Where nine PTFE-covered leads leave an oil-filled motor through its hollow shaft, this part must keep oil at up to about 0.3 bar out of the terminal box, including oil that would creep between the leads. It goes in through a thread with an 18.5 mm core and works in a 17.5 mm bore, between two rigid discs that a screw draws to 10.5 mm apart; from the bore's axis, seven leads of 2.1 mm lie on a 9 mm circle at 45° steps, one of 1.35 mm takes the eighth place and another the centre, and each disc has two pegs, 2.2 mm thick and 2.5 mm high, on a 14 mm circle at 112.5° to either side of the eighth place. Nothing moves once it is tightened, and 1,500 are made a year.

A bundle of leads can't be sealed from outside, because oil runs along the gaps between them. So each lead gets its own hole in one nitrile barrel, moulded 0.2 mm smaller than the lead. At least 1.3 mm of rubber stays between neighbours.

The barrel is 12 mm long when free and is squeezed toward 10.5 mm. Rubber hardly changes volume, so the sizes are matched: about 2,240 mm³ of it goes into the 2,200 mm³ left round leads and pegs. It therefore fills the room and presses on every surface.

Only the middle is tight in the bore at first, with a band 3 mm wide and 17.9 mm across, which still passes the 18.5 mm core. The ends taper to 14 mm, so the barrel starts easily and has somewhere to bulge. Two notches in each end take the discs' pegs and keep all the holes in line while the screw turns.

The model, in CadQuery:

```python
"""Lead seal. A barrel whose holes are tight on the leads; squeezed between two discs, it fills its room in the shaft."""

import math
import cadquery as cq

seal_room_d = 17.5
seal_disc_play = 0.3
seal_peg_d, seal_peg_height, seal_peg_circle, seal_peg_angle = 2.2, 2.5, 14, 112.5
lead_seal_length, lead_seal_squeeze, lead_seal_press, lead_seal_band, lead_seal_end_d = 10.5, 1.5, 0.4, 3, 14
lead_circle, power_lead_d, protector_lead_d, lead_grip = 9, 2.1, 1.35, 0.2


def polar(radius, degrees):
    return radius * math.cos(math.radians(degrees)), radius * math.sin(math.radians(degrees))


def spaced(count, start=0):
    return [start + 360 * k / count for k in range(count)]


lead_holes = {  # place and diameter: each lead has a hole of its own in the seal, on the side of its terminal
    **{name: (polar(lead_circle / 2, angle), power_lead_d) for name, angle in zip(("V2", "U2", "W2", "box earth", "U1", "V1", "W1"), spaced(8, 45))},
    "TB1": ((0, 0), protector_lead_d),
    "TB2": (polar(lead_circle / 2, 0), protector_lead_d),
}


def lead_pins(length, play=0):
    """The room of the leads' holes, from z = 0 up."""
    pins = cq.Workplane("XY")
    for place, d in lead_holes.values():
        pins = pins.union(cq.Workplane("XY").center(*place).circle((d + play) / 2).extrude(length))
    return pins


seal_pegs = [polar(seal_peg_circle / 2, side * seal_peg_angle) for side in (1, -1)]

band, end, length = (seal_room_d + lead_seal_press) / 2, lead_seal_end_d / 2, lead_seal_length + lead_seal_squeeze
seal = (
    cq.Workplane("XZ")
    .polyline([(0, 0), (end, 0), (band, (length - lead_seal_band) / 2), (band, (length + lead_seal_band) / 2), (end, length), (0, length)])
    .close()
    .revolve(360, (0, 0, 0), (0, 1, 0))
    .faces("<Z or >Z")
    .edges()
    .fillet(1)
    .cut(lead_pins(length, -lead_grip))
)
for z in (0, length):
    seal = seal.cut(
        cq.Workplane("XY", origin=(0, 0, z))
        .pushPoints(seal_pegs)
        .circle((seal_peg_d + seal_disc_play) / 2)
        .extrude(seal_peg_height + lead_seal_squeeze / 2, both=True)
    )

result = seal
```
